Design the outer shell of a bench incubator, 1,500 a year. Origin: bench level under the tube area's middle, y back. It surrounds a 198 × 292 base, y −188.9 to 103.2, whose top is at z 12. A deck, 161 wide, y −96 to 100, top at z 136, sits on a sponge seal at z 123.8; washers support the shell at z 120.8, round 6 mm sleeves at (±74.3, −62) and (±74.3, 75). The deck's 137 × 169 well, near 100 °C, hangs through, with 7.6 mm bosses at (±73.5, ±40). A 350 W supply below needs air; spills must drain backwards. The 168 × 80 rear panel stands on the base, its outer face at y 98.5, and must stay in reach; it carries the mains inlet, x 12 to 64 and z 18 to 49.

The control panel is tilted 37°, with its display's middle at y −133, z 115.5. From there: a 162 × 82.5 film, its top edge at height 30; under it an 80 × 38 × 1 window pane, its middle at height 8; a 66 × 13.5 display view; switches at (±58, 4), (±58, −28.5), (±15, 16), (±30, 16), and x 0, ±23 at −23 and −34; lamps at x 0, ±15, ±30, height 24; board screws at (±22.5, 24), (±66, −12), (±11.5, −28.5), 6.95 deep.

One moulding can hold the panel, the deck and the air openings together, and the yearly number carries its tool. ABS V0 is flame retardant but must stay off the hot well, so the ledge opening is 143 × 175 mm and leaves 3 mm of air, but only 0.2 mm at the bosses.

The ledge is 3 mm thick, filling the height between washers and seal. Its recess runs out through the back, so liquid in the seam has a way out. It then runs on down the back, and from a plain top edge of the rear opening, at z 88, it would drip onto the mains inlet. So that edge carries a gutter, 6 mm wide with a 3 mm lip, that falls 3° from the middle to open ends at x ±76, 12 mm clear of the inlet. It stands out 3.3 mm behind the hem, which makes the shell 303 mm deep. Its underside hangs below the opening's edge all along, so the mould can form it through the opening, without a slide. The general wall is 3 mm; the sides draft 4 to 5° and the front 7.5°.

The panel is 2.5 mm thick at the floor of a 1.2 mm dish that protects the film's edge. Shallow reliefs round the long keys let the film flex. Six bosses reach down to the board, with 1.75 mm pilots.

Each side has 28 slots, 4.2 mm wide, about 26 cm², for the supply's heat. They need a slide on each side of the mould. The panel's openings and pilots run square to the panel, 37° off the mould's draw, and need a third.

CAD program (build123d, mm):

```python
"""Housing."""

from functools import cache
from math import cos, radians, sin, tan
from build123d import *

def lean(height, angle):
    return height * tan(radians(angle))


def pairs(*spots):
    """Each spot and its mirror image across the middle."""
    return [(side * x, y) for x, y in spots for side in (-1, 1)]


WALL = 3
HEM_Z = 8
BODY_HALF, BODY_DRAFT = 103, 5
NOSE_HALF, NOSE_DRAFT = 98.5, 4
FRONT_Y, FRONT_DRAFT, FRONT_BOW, FRONT_R = -193, 7.5, 4, 30
REAR_Y, REAR_DRAFT, REAR_R = 107, 3, 6
SHOULDER_Y, SHOULDER_R = (-124, -102), 40  # where the nose widens into the body
RIM_Z, RIM_FALL, BROW_R, EDGE_R = 141.5, 1.2, 40, 4.5
VENT_W, VENT_L, VENT_LEAN, VENT_PITCH, VENT_COUNT = 4.2, 19, 17, 8.8, 7
VENT_Y, VENT_Z, VENT_GROUP, VENT_ROW = -41, 40.5, 88, 27
ARCH_W, ARCH_Z, ARCH_R = 160, 88, 11
GUTTER_W, GUTTER_LIP, GUTTER_T, GUTTER_HALF, GUTTER_FALL = 6, 3, 2, 76, 3  # further out, the arch's round corners would make it an undercut
RIB, RIB_X, RIB_Y = 1.8, 45, -183.5
SLOPE, PANEL_Y, PANEL_Z = 37, -133, 115.5
PANEL = Plane((0, PANEL_Y, PANEL_Z), (1, 0, 0), (0, -sin(radians(SLOPE)), cos(radians(SLOPE))))
PANEL_WALL, DISH, BEVEL = 2.5, 1.2, 4.5
OVERLAY_HALF, OVERLAY_TOP, OVERLAY_BOTTOM, EMBOSS = 81, 30, -52.5, 0.3
VIEW_W, VIEW_H = 66, 13.5
KEY_W, KEY_L, ARROW_L, ARROW_GAP = 10, 20.5, 22.5, 11
ZONE_PITCH, ZONE_V, LAMP_V = 15, 16, 24
SIDE_U, UPPER_V, LOWER_V, ARROW_PITCH = 58, 4, -28.5, 23
ZONE_KEYS = pairs((2 * ZONE_PITCH, ZONE_V), (ZONE_PITCH, ZONE_V))
WORD_KEYS = pairs((SIDE_U, UPPER_V), (SIDE_U, LOWER_V))
ARROW_KEYS = [(k * ARROW_PITCH, LOWER_V) for k in (-1, 0, 1)]
SWITCHES = WORD_KEYS + ZONE_KEYS + [(u, v + side * ARROW_GAP / 2) for u, v in ARROW_KEYS for side in (1, -1)]
LAMPS = [(k * ZONE_PITCH, LAMP_V) for k in range(-2, 3)]
PANE_W, PANE_H, PANE_V, PANE_T = 80, 38, 8, 1
KEY_RELIEF, RELIEF_DEPTH = 1.5, 0.5  # the film lies free and unglued so far round each pad
OPENINGS, OPENING_R, PILOT = [([(0, 0)], (VIEW_W + 1, VIEW_H + 2)), (SWITCHES + LAMPS, (4.4, 4.4))], 0.8, 1.75
SWITCH_H = 7
KEY_PLAY = 0.25
BOARD_DEPTH = SWITCH_H + KEY_PLAY - EMBOSS
BOARD_SCREWS = pairs((1.5 * ZONE_PITCH, LAMP_V), (66, -12), (ARROW_PITCH / 2, LOWER_V))
FOOT_H, BASE_T, SHEET = 10, 2, 1.5
BASE_Z = FOOT_H + BASE_T
BACK_Y = 98.5
BACK_H = 80
HOOK_Y, HOOK_Z, HOOK_LEAD = BACK_Y - SHEET - 0.5, BASE_Z + BACK_H - 9, 3
RIBS = [((RIB_X, RIB_Y - 6), 12, BASE_Z, 50), (((ARCH_W + RIB) / 2 - 0.5, BACK_Y + 7), 12, BASE_Z, 105),  # the housing's ribs that stand on the base
        ((RIB_X, HOOK_Y - 3), 6, HOOK_Z, 39), ((RIB_X, BACK_Y), 10, BASE_Z + BACK_H + 1, 31.5)]  # its hooks over the rear panel
PILLAR_X = 74.3
PILLAR_L = 108
WASHER_T = 0.8
SLEEVE_D = 6
PILLARS = pairs((PILLAR_X, -62), (PILLAR_X, 75))
LEDGE_Z = BASE_Z + PILLAR_L + WASHER_T + WALL
BLOCK_W = 65
BLOCK_L = 81
DECK_Z = 136
DECK_HALF = 80.5
DECK_FRONT = -96
DECK_REAR = 100
DECK_BOW = 3.5
DECK_R = 21
BAY_W, BAY_L = 2 * BLOCK_W + 1, 2 * BLOCK_L + 1
POST_X = 73.5
PLATE_SCREWS = pairs((POST_X, -40), (POST_X, 40))


def plan(z, half, front, rear, bow, front_r, rear_r, nose=None):
    """An outline from above with a bowed front; with nose, its front part is narrower."""
    side = [(nose, front + bow), (nose, SHOULDER_Y[0]), (half, SHOULDER_Y[1])] if nose else [(half, front + bow)]
    side.append((half, rear))
    with BuildSketch(Plane.XY.offset(z)) as outline:
        with BuildLine():
            ThreePointArc((-side[0][0], front + bow), (0, front), side[0])
            Polyline(*side, *[(-x, y) for x, y in reversed(side)])
        make_face()
        for (x, y), radius in zip(side, [front_r, SHOULDER_R, SHOULDER_R, rear_r] if nose else [front_r, rear_r]):
            fillet(outline.vertices().filter_by(lambda v: abs(abs(v.X) - x) + abs(v.Y - y) < 0.01), radius)
    return outline.sketch


def housing_plan(z, inset):
    h = z - HEM_Z
    return plan(z, BODY_HALF - lean(h, BODY_DRAFT) - inset, FRONT_Y + lean(h, FRONT_DRAFT) + inset, REAR_Y - lean(h, REAR_DRAFT) - inset,
                FRONT_BOW, FRONT_R - inset, max(REAR_R - inset, 1), NOSE_HALF - lean(h, NOSE_DRAFT) - inset)


def deck_plan(z, grow, rear=DECK_REAR):
    return plan(z, DECK_HALF + grow, DECK_FRONT - grow, rear + grow, DECK_BOW, DECK_R + grow, 4 + grow)


def overlay_plan(grow=0):
    top, bottom = (OVERLAY_HALF - 2.5, OVERLAY_TOP), (OVERLAY_HALF - 6.5, OVERLAY_BOTTOM + 2.5)
    with BuildSketch() as outline:
        with BuildLine():
            for side in (-1, 1):
                ThreePointArc((side * top[0], top[1]), (side * OVERLAY_HALF, -5), (side * bottom[0], bottom[1]))
            ThreePointArc((-bottom[0], bottom[1]), (0, OVERLAY_BOTTOM), bottom)
            Line((-top[0], top[1]), top)
        make_face()
        fillet(outline.vertices().group_by(Axis.Y)[-1], 13)
        fillet(outline.vertices().group_by(Axis.Y)[0], 18)
        if grow:
            offset(amount=grow)
    return outline.sketch


def housing_body(wall, panel_height):
    """The drafted walls under the sloping panel and the rim, `wall` inside the outer skin."""
    start = PANEL.from_local_coords((0, -90, panel_height))
    rise = (RIM_Z - wall - lean(start.Y, RIM_FALL) - start.Z) / (lean(1, SLOPE) + lean(1, RIM_FALL))
    brow, end = (start.Y + rise, start.Z + lean(rise, SLOPE)), REAR_Y + 10
    with BuildPart() as body:
        loft([housing_plan(HEM_Z - wall, wall), housing_plan(RIM_Z + 8, wall)], ruled=True)
        with BuildSketch(Plane.YZ) as side:
            Polygon((start.Y, 0), (end, 0), (end, RIM_Z - wall - lean(end, RIM_FALL)), brow, (start.Y, start.Z), align=None)
            fillet(side.vertices().sort_by(Axis.Y)[-1], BROW_R - wall)
        extrude(amount=BODY_HALF + 10, both=True, mode=Mode.INTERSECT)
    return body.part


@cache
def housing_skin():
    """The housing as a solid, with the dish for the overlay and the recess for the deck."""
    with BuildPart() as skin:
        add(housing_body(0, DISH))
        top = skin.faces().filter_by(lambda face: face.normal_at().Z > 0.5).edges()
        fillet([edge for edge in top if top.count(edge) == 1], EDGE_R)
        loft([PANEL * overlay_plan(0.3), PANEL.offset(2 * DISH) * overlay_plan(2 * BEVEL)], ruled=True, mode=Mode.SUBTRACT)
        loft([deck_plan(z, grow, REAR_Y + 10) for z, grow in ((LEDGE_Z, 0.2), (DECK_Z, 0.5), (RIM_Z + 4, 3))], ruled=True, mode=Mode.SUBTRACT)
    return skin.part


@cache
def housing_room():
    """The hollow inside, less the deck's tub, the board's bosses and the ribs."""
    with BuildPart() as room:
        add(housing_body(WALL, -PANEL_WALL))
        loft([deck_plan(z, grow, REAR_Y + 10) for z, grow in ((LEDGE_Z - WALL, 2.6), (RIM_Z + 4, 4.6))], ruled=True, mode=Mode.SUBTRACT)
        for u, v in BOARD_SCREWS:
            with BuildSketch(PANEL.offset(-BOARD_DEPTH)), Locations((u, v)):
                RectangleRounded(5, 5, 2)
            with BuildSketch(PANEL.offset(-1.5)), Locations((u, v + 2.2)):
                RectangleRounded(5.3, 9.6, 2)
            loft(mode=Mode.SUBTRACT)
        for spot, length, z, height in RIBS:
            with BuildSketch(Plane.XY.offset(z)), Locations(*pairs(spot)):
                Rectangle(RIB, length)
            extrude(amount=height, taper=-0.5, mode=Mode.SUBTRACT)
        with BuildSketch(Plane.YZ), Locations((HOOK_Y + 0.1, HOOK_Z)):  # the hooks' lead-in
            Polygon((0, 0), (0, 2 * HOOK_LEAD), (-HOOK_LEAD, 0), align=None)
        extrude(amount=RIB_X + RIB, both=True)
    return room.part


def ledge_opening():
    """Room for the deck's well with an air gap round it, for its bosses, and for the pillars' sleeves."""
    with BuildSketch() as opening:
        RectangleRounded(BAY_W + 12, BAY_L + 12, 6)
        for spots, d in ((PLATE_SCREWS, 8), (PILLARS, SLEEVE_D + 0.4)):
            for x, y in spots[1::2]:
                with Locations((0, y)):
                    SlotCenterToCenter(2 * x, d)
    return opening.sketch


def housing_ports():
    """The rear arch and the opening in the ledge."""
    with BuildPart() as ports:
        with BuildSketch(Plane.XZ.offset(-BACK_Y + 2)) as arch, Locations((0, ARCH_Z)):
            Trapezoid(ARCH_W, ARCH_Z, 89.4, align=(Align.CENTER, Align.MAX))
            fillet(arch.vertices().group_by(Axis.Y)[-1], ARCH_R)
        extrude(amount=-15)
        with BuildSketch(Plane.XY.offset(LEDGE_Z - WALL - 1)):
            add(ledge_opening())
        extrude(amount=WALL + 2)
    return ports.part


def housing_gutter():
    """Along the rear arch's top edge: it leads what runs down the back to open ends, clear of the mains inlet."""
    top = GUTTER_T + GUTTER_LIP
    with BuildPart() as gutter:
        for x in (-GUTTER_HALF, 0, GUTTER_HALF):
            with BuildSketch(Plane.YZ.offset(x)), Locations((REAR_Y - lean(ARCH_Z - HEM_Z, REAR_DRAFT), ARCH_Z - 0.5 - lean(abs(x), GUTTER_FALL))):
                Polygon((-2, 0), (GUTTER_W + 1.5, 0), (GUTTER_W + 1.4, top), (GUTTER_W, top), (GUTTER_W - 0.2, GUTTER_T), (0.8, GUTTER_T), (-2, top + 9), align=None)
        loft(ruled=True)
    return gutter.part


def housing_vents():
    """Both side walls' slots."""
    slots = [(VENT_Y + group * VENT_GROUP + (k - VENT_COUNT // 2) * VENT_PITCH + lean(up, VENT_LEAN), VENT_Z + up)
             for group in (0, 1) for up in (-VENT_ROW / 2, VENT_ROW / 2) for k in range(VENT_COUNT)]
    with BuildPart() as vents:
        with BuildSketch(Plane.YZ.offset(BODY_HALF - 12)), Locations(*slots):
            SlotCenterToCenter(VENT_L, VENT_W, rotation=90 - VENT_LEAN)
        extrude(amount=15)
        mirror(about=Plane.YZ)
    return vents.part


def long_keys(grow=0):
    with BuildSketch() as keys:
        for spots, length, angle in ((WORD_KEYS, KEY_L, 0), (ARROW_KEYS, ARROW_L, 90)):
            with Locations(*spots):
                SlotOverall(length + 2 * grow, KEY_W + 2 * grow, rotation=angle)
    return keys.sketch


def panel_holes():
    """Under the overlay: the pane's seat, the keys' reliefs, and openings for display, keys and lamps."""
    with BuildPart() as holes:
        with BuildSketch(PANEL.offset(1)):
            for spots, size in OPENINGS:
                with Locations(*spots):
                    RectangleRounded(*size, OPENING_R)
        extrude(amount=-PANEL_WALL - 1.5)
        with BuildSketch(PANEL.offset(-PANE_T)), Locations((0, PANE_V)):
            RectangleRounded(PANE_W + 0.4, PANE_H + 0.4, 2.2)
        extrude(amount=PANE_T + 0.2, taper=-40)
        with BuildSketch(PANEL.offset(-RELIEF_DEPTH)):
            add(long_keys(KEY_RELIEF))
        extrude(amount=RELIEF_DEPTH + 0.2, taper=-40)
    return holes.part


with BuildPart() as housing:
    add(housing_skin())
    for hollow in (housing_room(), housing_ports(), housing_vents(), panel_holes()):
        add(hollow, mode=Mode.SUBTRACT)
    add(housing_gutter())
    with BuildSketch(PANEL), Locations(*BOARD_SCREWS):
        Circle(PILOT / 2)
    extrude(amount=-BOARD_DEPTH, mode=Mode.SUBTRACT)

result = housing.part
```
